- Tells two inductive sensors whether a robot's lift is down or up.
- Datum: centre of the lower sensor's face, which looks along +x; z up. Sizes in mm.
- Both sensors are 12 across. The upper one is at z = 60, straight above.
- Each needs steel 2 in front of its face. Only one may switch at a time.
- The flag hangs from a plate whose underside is at z = 121 when down and 181 when up.
- M4 threads in that plate at x = 18, y = 24 and 40.
- No load but its own weight and the lift's vibration.
- Indoors, some dust; 400 a year.

Inductive sensors see steel best, so this is 2 mm mild steel, laser cut, bent once and zinc plated.

A plain strip hanging in front of the sensors would cover both at once when the lift is down. I therefore set the upright to one side, from y = 17 to 47. Its edge is 11 mm away from the sensors' bodies, and it can pass the upper one without switching it.

At its lower end a tab reaches sideways to y = −10, across the sensor's face. The tab is 16 mm high and centred on z = 0, so it covers the 12 mm face with 2 mm to spare above and below. After 60 mm of lift the same tab stands in front of the upper sensor.

The near face lies at x = 2. The top is bent over with a 2 mm inside radius to a foot under the plate, with two 4.5 mm holes. Two screws keep the tab from swinging out of line.

The part in CadQuery (millimetres):

```python
"""Sensor flag.

The origin is the robot's, on the floor between its drive wheels. The brief's datum, the centre of the lower sensor's face, lies at (-108, -170, 140); the axes point the same way.
"""

import cadquery as cq

LIFT_Z = 261
SENSOR_X = -108
SENSOR_Y = -170
SENSOR_Z = 140
FLAG_Y = -138
CLEAR = {3: 3.4, 4: 4.5, 5: 5.5, 6: 6.6, 8: 9}
FLAG_SCREWS = [(SENSOR_X + 18, FLAG_Y - 8), (SENSOR_X + 18, FLAG_Y + 8)]
FLAG_FOLD = (2, 2, [(SENSOR_X + 4, SENSOR_Z - 8), (SENSOR_X + 4, LIFT_Z - 2), (SENSOR_X + 27, LIFT_Z - 2)])


def fold(sheet, y0, y1):
    """A folded strip from y0 to y1."""
    t, radius, under = sheet
    (x0, z0), (_, z1), (x1, _) = under
    outer = radius + t
    return (
        cq.Workplane("XZ", origin=(0, y1, 0))
        .moveTo(x0, z0)
        .lineTo(x0 - t, z0)
        .lineTo(x0 - t, z1 + t - outer)
        .tangentArcPoint((outer, outer))
        .lineTo(x1, z1 + t)
        .lineTo(x1, z1)
        .lineTo(x0 + radius, z1)
        .tangentArcPoint((-radius, -radius))
        .close()
        .extrude(y1 - y0)
    )


def block(size, at=(0, 0, 0)):
    """A block that stands on the point at."""
    return cq.Workplane("XY", origin=at).box(*size, centered=(True, True, False))


flag = (
    fold(FLAG_FOLD, FLAG_Y - 15, FLAG_Y + 15)
    .union(block((FLAG_FOLD[0], 32, 16), (SENSOR_X + 3, SENSOR_Y + 6, SENSOR_Z - 8)))
    .faces(">Z")
    .workplane(origin=(0, 0, LIFT_Z))
    .pushPoints(FLAG_SCREWS)
    .hole(CLEAR[4], FLAG_FOLD[0])
)

result = flag
```
